One air hose feeds five digits of a soft glove. This part splits the line at the back of the wrist. It hangs on its tubes and is fixed to nothing else.

- Supply: polyurethane hose, 6 mm outside and 4 mm inside, arriving from the little finger's side. It stays in place for good.
- Outlets: five silicone tubes, 7 mm outside and 4 mm inside, pushed on by hand.
- The thumb's tube leaves in line with the hose, on the opposite side.
- The finger tubes leave in one plane with that line. The middle finger's is square to it; the index finger's leans 10 degrees toward the thumb, the ring finger's 10 and the little finger's 20 degrees the other way. They should run straight.
- 1.0 bar, and 0.4 bar of vacuum.
- A snag pulls on the hose with up to 30 N.
- At most 10 mm thick, to lie flat under a sleeve.
- 20,000 a year.

All six lines lie in one plane, so the part can be a slim rail, 7 mm across, parted through that plane and injection-moulded in ABS. ABS also takes solvent cement, which the permanent hose joint needs.

The hose goes 7 mm deep into a socket of 6.1 mm bore with a flared mouth. The bond has about 132 mm², so a 30 N snag shears it with 0.23 MPa. The socket, 8.4 mm across, is the thickest place.

The four finger barbs stand 8.5 mm apart along the rail, and each points the way its tube runs. As they fan out, over 2 mm is left between the ends of the 7 mm tubes. The thumb's barb forms the rail's end. All have a 4.9 mm crest for the 4 mm tube.

Cores from both ends form the rail's bore, which tapers from 3.4 mm at the hose to about 2.1 mm where they meet. The finger ports point four ways and would need four more slides, so they are drilled 2.2 mm afterwards in a jig.

CAD program (FreeCAD, mm):

```python
"""Manifold."""

import FreeCAD as App
import Part
from FreeCAD import Vector

HOSE_D = 6
BARB_D, BARB_CREST_D, BARB_NOSE_D, BARB_L, BARB_CONE_L, PORT_D = 4.3, 4.9, 3.9, 6.5, 3, 2.4  # barbs for tube of 4 mm bore
TUBE_GAP = 0.5  # from a wall to the end of the tube on its barb; a fillet fills it
LEAD_IN = 0.4
MANIFOLD_D, MANIFOLD_L, MANIFOLD_BORE, BRANCH_PORT_D = 7, 34, 3.4, 2.2  # a rail as slim as the tubes, with a barb for each finger and one at its end for the thumb
MANIFOLD_PITCH, MANIFOLD_FAN, MANIFOLD_SHOULDER = 8.5, 10, 5.2  # the middle finger's barb is square and the others fan out from it, so that the branches run straight
SOCKET_D, SOCKET_L, SOCKET_CONE_L, SOCKET_FLARE, BOND_PLAY = 8.4, 7, 3, 0.3, 0.1
FINGERS = ["index", "middle", "ring", "little"]


def turned(points):
    """The solid that a half profile of (x, radius) points sweeps around the x axis."""
    half = Part.makePolygon([Vector(x, y, 0) for x, y in points + points[:1]])
    return Part.Face(half).revolve(Vector(0, 0, 0), Vector(1, 0, 0), 360)


def barb(root, shoulder):
    """A hose barb along x, which grows from root, with a fillet at its wall, and takes its tube up to shoulder."""
    tip, wall, foot = shoulder + BARB_L, shoulder - TUBE_GAP, BARB_D / 2 + TUBE_GAP
    nipple = turned([(root, 0), (tip, 0), (tip, BARB_NOSE_D / 2), (tip - BARB_CONE_L, BARB_CREST_D / 2), (tip - BARB_CONE_L, BARB_D / 2),
                     (wall, BARB_D / 2), (wall, foot), (root, foot)])
    corner = [e for e in nipple.Edges if isinstance(e.Curve, Part.Circle)
              and abs(e.CenterOfMass.x - wall) < 0.01 and abs(e.Curve.Radius - BARB_D / 2) < 0.01]
    return nipple.makeFillet(TUBE_GAP - 0.1, corner)


def manifold_ports():
    """Where each tube ends, with x outward: the thumb's at one end of the rail, the four fingers' in front, and the hose's at the other end."""
    first, square = (len(FINGERS) - 1) / 2, FINGERS.index("middle")
    z, straight = Vector(0, 0, 1), App.Rotation()
    fan = [App.Placement(Vector((first - k) * MANIFOLD_PITCH, 0, 0), App.Rotation(z, 90 + (k - square) * MANIFOLD_FAN))
           * App.Placement(Vector(MANIFOLD_SHOULDER, 0, 0), straight) for k in range(len(FINGERS))]
    return [App.Placement(Vector(MANIFOLD_L / 2 + TUBE_GAP, 0, 0), straight), *fan,
            App.Placement(Vector(-MANIFOLD_L / 2 - SOCKET_CONE_L, 0, 0), App.Rotation(z, 180))]


drilled = True

end, rail, socket = MANIFOLD_L / 2, MANIFOLD_D / 2, (HOSE_D + BOND_PLAY) / 2
floor = -end - SOCKET_CONE_L
mouth = floor - SOCKET_L

comb = turned([(mouth, 0), (end, 0), (end, rail), (floor + SOCKET_CONE_L / 2, rail), (floor, SOCKET_D / 2), (mouth, SOCKET_D / 2)])
comb = comb.makeFillet(LEAD_IN, [e for e in comb.Edges if isinstance(e.Curve, Part.Circle) and e.CenterOfMass.x > mouth + 1])

nipple = barb(-MANIFOLD_SHOULDER, 0)
comb = comb.fuse([nipple.transformed(place.toMatrix()) for place in manifold_ports()[:-1]]).removeSplitter()

tip, draft = end + TUBE_GAP + BARB_L, 0.14
bore = turned([(mouth, 0), (tip, 0), (tip, PORT_D / 2), (MANIFOLD_PITCH, PORT_D / 2 - draft), (floor, MANIFOLD_BORE / 2),
               (floor, socket), (mouth + 2 * SOCKET_FLARE, socket), (mouth, socket + SOCKET_FLARE)])
comb = comb.cut(bore).removeSplitter()

if drilled:
    drill = Part.makeCylinder(BRANCH_PORT_D / 2, BARB_L + MANIFOLD_SHOULDER, Vector(-MANIFOLD_SHOULDER, 0, 0), Vector(1, 0, 0))
    comb = comb.cut([drill.transformed(place.toMatrix()) for place in manifold_ports()[1:-1]]).removeSplitter()

result = comb
Part.show(result)
```
